This cover closes the palm side of a prosthetic hand's frame, over motor, wiring and gear case, and comes off for service. Datum: middle wrist contact; y runs to the little finger, z to the fingertips (mm).

- The frame's face spans y = -22 to 20 from z = 16 to 72, and y = -16.5 to 20 from there up to z = 90.
- A lug 4 mm wide, centred on y = -0.85, stands out of the gear case through the cover. At the frame's face it reaches up to z = 90, and its outer end hangs down to z = 66. The cover goes on straight from the palm, past the whole lug.
- M3 threads at (y ±7.5, z 19.5) and (13, 81).
- Below the frame, from y = -14 to -9.5, the wrist's stop plate stands 3.35 mm out from the frame's face. It ends at z = 16.
- It must bear knocks and objects pressed into the palm.
- One piece for left and right hands, 400 a year.

A flat lid with through holes serves both hands when it is turned over. I cut it by laser from 2 mm aluminium 6061-T6 and anodise it; no bend or thread is needed.

The outline follows the frame's face, with the narrower top on the thumb side and 4 mm radii at the step. Its free corners are rounded by 1.5 mm.

The lug sets the main feature. It reaches up to the cover's top edge, so it needs a slot that is open at the top. The cover can then also be drawn off downward, once it is lifted 3.5 mm off the frame to pass over the wrist's stop plate. The slot is 4.8 mm wide, which leaves 0.4 mm on each side. It runs down to z = 64, although the lug is higher where it passes through the cover, because the lug's outer end at z = 66 must go through first. The slot's round end is still wider than the lug there.

Three M3 clearance holes match the frame.

The part in CadQuery (millimetres):

```python
"""Palm cover, drawn flat: x and y here are the hand's y and z, and z = 0 lies halfway through the sheet."""

import cadquery as cq

CLEARANCE = {2: 2.2, 2.5: 2.7, 3: 3.2}  # ISO 273 fine
PIVOT_BUSH = (6, 8, 4, 12, 1)
BUSH_FLANGE_T = PIVOT_BUSH[4]
END_PLAY = 0.1
THUMB_AXIS = (26, 72)
NEAR_Y = -27
FAR_Y = 20
FINGER_W = 9
THUMB_W = 17  # its pad faces 4 of the index and 4 of the middle finger
INDEX_Y = NEAR_Y + BUSH_FLANGE_T + END_PLAY + FINGER_W / 2
FINGER_PITCH = (FAR_Y - BUSH_FLANGE_T - END_PLAY - FINGER_W / 2 - INDEX_Y) / 2
COVER_T = 2
WALL = 2
BODY_Z = 16
CASE_Z = 72
DECK_Z = 90
BAY_Y = -20
FOOT_Z = 19.5
CASE_Y = -16.5
LUG_T = 4
LUG_R = 6
COVER_Y, COVER_R, COVER_SLOT_PLAY = BAY_Y - WALL, 1.5, 0.4
COVER_FOOT_SCREWS, COVER_TOP_SCREWS = [(-7.5, FOOT_Z), (7.5, FOOT_Z)], [(13, 81)]  # y, z; each clear of the thumb
THUMB_Y = INDEX_Y + FINGER_PITCH / 2
LUG_Y = THUMB_Y + THUMB_W / 2 + BUSH_FLANGE_T + END_PLAY + LUG_T / 2

slot_w, slot_z = LUG_T + 2 * COVER_SLOT_PLAY, THUMB_AXIS[1] - LUG_R - LUG_T / 2
cover = (
    cq.Workplane("XY")
    .polyline([(COVER_Y, BODY_Z), (FAR_Y, BODY_Z), (FAR_Y, DECK_Z), (CASE_Y, DECK_Z), (CASE_Y, CASE_Z + 4), (COVER_Y, CASE_Z)])
    .close()
    .extrude(COVER_T / 2, both=True)
    .edges("|Z and (not (<Y or >Y))")
    .fillet(4)
    .edges("|Z and (<Y or >Y)")
    .fillet(COVER_R)
    .faces(">Z")
    .workplane(origin=(0, 0, 0))
    .pushPoints([(LUG_Y, DECK_Z)])
    .slot2D(2 * (DECK_Z - slot_z), slot_w, 90)
    .cutThruAll()
    .pushPoints(COVER_FOOT_SCREWS + COVER_TOP_SCREWS)
    .hole(CLEARANCE[3])
)

result = cover
```
